Each time a USB plug goes into or out of a robot's controller, up to 35 N pushes or pulls the board lengthwise; this piece must stop it. Take the centre of its deck slot as datum, y to the rear and z up from the deck. The board's ends are at y = -45.28 and 23.3, its underside at z = 12.5, and it is 1.6 mm thick. Two cross plates, 3.2 mm thick and 8.4 mm high here, stand at y = -25 and 13 and need support against leaning. The deck, 3.2 mm thick, has a slot of 11 x 3.5 mm along y and one of 3.4 x 3.5 mm at y = -9.5. Sockets on the board leave 9 mm free on either side of the centreline. Wires cross under the board near both ends, and a loose plug 7.6 mm high lies among the front ones, at y = -35.5 to -32.1. A servo begins at y = -51. 3,000 a year.

The piece is a single upright plate under the board, laser-cut from 3.2 mm ABS. It passes easily between the sockets.

A finger 3.2 mm thick stands at each end of the board with 0.15 mm of play and rises 3 mm above its top face. Notches 3.5 mm wide straddle the cross plates and keep them upright. Above a notch only 3.8 mm of depth remains, and this is the weakest section: 35 × 3.65 / 7.7 mm³ = 17 MPa in bending, plus 3 MPa direct, half of what ABS yields at.

The push enters the deck through a rigid key in the small slot, at 35 / (3.2 × 3.2) = 3.4 MPa of shear. The snap prongs beside it hold the plate down as the push tips it: 35 × 14.6 / 11.3 = 45 N on the pair, which needs a test. Outside the cross plates the arms' underside rises to 8.2 mm, so the wires pass below, and the plug with 0.6 mm over it. The plug's rear edge all but touches the slope behind, but it is loose and can lie further forward. The front finger ends at y = -48.6, clear of the servo.

The model, in CadQuery:

```python
"""Board stop. Lies lengthwise under the controller, keeps both holders (the cross plates) upright, and takes the push and pull of the USB plug.
Drawn flat: x here is the brief's y, y is its z, and the thickness, z = 0 to 3.2, is centred on the deck slot."""

import math
import cadquery as cq

SHEET = 3.2  # 1/8 inch ABS, grained on one face
LOWER_Z, DECK_GAP = 22.2, 31.8
FLOOR_Z = LOWER_Z + SHEET
TOP_Z = FLOOR_Z + DECK_GAP
ROOF_Z = TOP_Z + SHEET
SKID_PRONG = 3.3
HOLDER_Y = (-22, 16)
HOLDER_BACK = (8.4, 8.6)
STOP_AT = (-3.7, 3)  # the board stop's snap tab, between the controller's USB socket and its power jack
STOP_CHEEK, STOP_ARM = (3, 4.6), 8.2  # the cheek's length and underside, and the arms' underside, which clear the wires
STOP_FINGER, STOP_RISE = 3.2, 4.6  # the finger at each end of the controller, and its height over the controller's underside
FIT = 0.15  # play a side in laser-cut slots
SLOT_L, SLOT_W = 11, SHEET + 2 * FIT
PRONG_W = 2.4
PRONG_HOOK = 0.5
PRONG_WAIST, TENON_H, LATCH_PLAY = 1.8, 2.6, 0.3
RELIEF_W = 1.6
RELIEF_DEEP = 6
KEY_AT = 9.5
KEY_L = 3.2
KEY_LEAD = 0.4
UNO_L = 68.58
UNO_REAR_Y = 26.3
UNO_Z = 72.9


def corners_at(body, *points):
    """The body's upright edges that lie at these points."""
    return body.edges("|Z").filter(lambda e: any(math.dist((e.Center().x, e.Center().y), p) < 0.01 for p in points))


def prongs(out):
    """Two hooked prongs and their tenon, which stand on an edge along x; the prongs pass through a deck and rise out beyond their hooks."""
    back, neck = SLOT_L / 2 - FIT, SHEET + LATCH_PLAY
    barb, front, waist, tip = SLOT_L / 2 + PRONG_HOOK, back - PRONG_W, back - PRONG_WAIST, neck + out
    prong = (
        cq.Workplane("XY")
        .polyline([(waist, 0), (back, 0), (back, neck), (barb, neck), (barb, neck + 0.6), (back - 0.4, tip), (front + 0.2, tip), (front, tip - 0.4),
                   (front, neck + 0.3), (waist, neck - 0.3)])
        .close()
        .extrude(SHEET)
    )
    tenon = cq.Workplane("XY").box(2 * (waist - RELIEF_W), TENON_H, SHEET, centered=(True, False, False))
    return tenon.union(prong).union(prong.mirror("YZ"))


def reliefs(deep=RELIEF_DEEP):
    """The cuts on both sides of each prong, which let it spring."""
    middle, aside = (SLOT_L - 2 * FIT - PRONG_WAIST) / 2, (PRONG_WAIST + RELIEF_W) / 2
    return (
        cq.Workplane("XY")
        .pushPoints([(way * middle + side * aside, 0) for way in (-1, 1) for side in (-1, 1)])
        .slot2D(2 * deep, RELIEF_W, 90)
        .extrude(SHEET)
    )


def key():
    """The rigid tenon beside a pair of prongs."""
    return (
        cq.Workplane("XY")
        .box(KEY_L, TENON_H, SHEET, centered=(True, False, False))
        .faces(">Y").edges("|Z").chamfer(KEY_LEAD)
        .translate((KEY_AT, 0, 0))
    )


seat, cheek, cheek_z = UNO_Z - ROOF_Z, *STOP_CHEEK
holders = [y - STOP_AT[1] for y in HOLDER_Y]
ends = [y - STOP_AT[1] for y in (UNO_REAR_Y - UNO_L - FIT, UNO_REAR_Y + FIT)]
sides = []
for way, holder, end in zip((-1, 1), holders, ends):
    elbow, tip, top = holder + way * (SLOT_W / 2 + cheek), end + way * STOP_FINGER, seat + STOP_RISE
    sides.append([(holder, 0), (holder, cheek_z), (elbow, cheek_z), (elbow + way * cheek, STOP_ARM), (tip, STOP_ARM), (tip, top), (end + way, top), (end, top - 1.4), (end, seat - FIT)])

stop = cq.Workplane("XY").polyline(sides[1] + sides[0][::-1]).close().extrude(SHEET)
stop = corners_at(stop, *[p for side in sides for p in side[2:6]]).fillet(1)
slots = (
    cq.Workplane("XY")
    .pushPoints([(y, 0) for y in holders])
    .rect(SLOT_W, 2 * (HOLDER_BACK[0] + FIT))
    .extrude(SHEET)
)
stop = stop.cut(slots).cut(reliefs())
for tab in (prongs(SKID_PRONG), key()):
    stop = stop.union(tab.rotate((0, 0, 0), (0, 0, 1), 180))

result = stop
```
